A delivery drone has two side beams; each carries a rotor at both ends and an outrigger in the middle. Positions are from mid-length, along the beam.

- Fittings are bored 25.1 to 25.2 mm; those at ±275 mm are split clamps, bored 25 mm. The end fittings have their shoulders at ±662 mm.
- The tips of M3 screws, from above, locate fittings at 22, ±185, ±275 and ±652 mm.
- Cables 7.9 mm thick enter from the inboard side at ±135 mm, through grommets for a 13 mm hole, and run inside to the ends.
- A 16 mm bush crosses the beam horizontally at 0.
- The frame carries the beam at ±185 mm and lets it tilt there. Each rotor, at ±700 mm, lifts with up to 84 N and may rise 20 mm. The outrigger twists the middle with 34 N m.
- The clamps at ±275 mm carry the landing legs, whose feet stand 250 mm below the beam's axis. A leg yields under 340 N sideways at its foot; the beam must outlast it.
- Outdoor use, light rain. The maker has no composite workshop.
- 120 a year.

The fittings fix a round outside of 25 mm, and the cables need a hollow beam, so this is stock tube. I choose 6061-T6 with a 1.5 mm wall. Under 84 N at 515 mm from the support, the rotor rises about 15 mm, bend between supports included; a 1 mm wall would allow 21.

The tube is sawn to 1,324 mm, so that it meets both shoulders, and drilled in a jig. Seven 3.1 mm holes on top take the screw tips. In flight, those at the supports see the most bending: 43 N m on about 540 mm³, or 80 MPa, plus 13 in shear from the twist. Rotor lift puts the top of the tube in compression there, which is kind to a hole. A hard landing asks more: 340 N along the beam at a foot, 250 mm below, bends the tube with 85 N m, or 157 MPa at the same holes. 6061-T6 yields at about 240, so the leg gives way first.

The 13 mm cable holes go through the inboard wall only. The 16 mm hole passes through both walls at mid-height, where vertical bending stresses the tube least. Anodising protects it from rain.

CAD program (CadQuery, mm):

```python
"""Rail."""

import cadquery as cq

ROTOR_X = 700
TUBE_D, TUBE_WALL = 25, 1.5
CROSS_X = 185  # where the frame carries the beam
WIRE_HOLE_X = 135
WIRE_HOLE_D = 13
BUSH_HOLE = 16
JUNCTION_PIN_X = 22
MOUNT_SHOULDER = 38
MOUNT_PIN_X = 48
LEG_X = 275
SIDES = (-1, 1)
RAIL_HALF = ROTOR_X - MOUNT_SHOULDER
RAIL_PINS_X = [JUNCTION_PIN_X, *(s * x for s in SIDES for x in (CROSS_X, LEG_X, ROTOR_X - MOUNT_PIN_X))]
PIN_HOLE = 3.1

rail = (
    cq.Workplane("YZ")
    .circle(TUBE_D / 2)
    .circle(TUBE_D / 2 - TUBE_WALL)
    .extrude(RAIL_HALF, both=True)
)

# the tips of M3 screws clock the fittings
pin_holes = (
    cq.Workplane("XY")
    .pushPoints([(x, 0) for x in RAIL_PINS_X])
    .circle(PIN_HOLE / 2)
    .extrude(TUBE_D)
)
wire_holes = (
    cq.Workplane("XZ")
    .pushPoints([(s * WIRE_HOLE_X, 0) for s in SIDES])
    .circle(WIRE_HOLE_D / 2)
    .extrude(TUBE_D)
)
bush_hole = cq.Workplane("XZ").circle(BUSH_HOLE / 2).extrude(TUBE_D, both=True)

result = rail.cut(pin_holes).cut(wire_holes).cut(bush_hole)
```
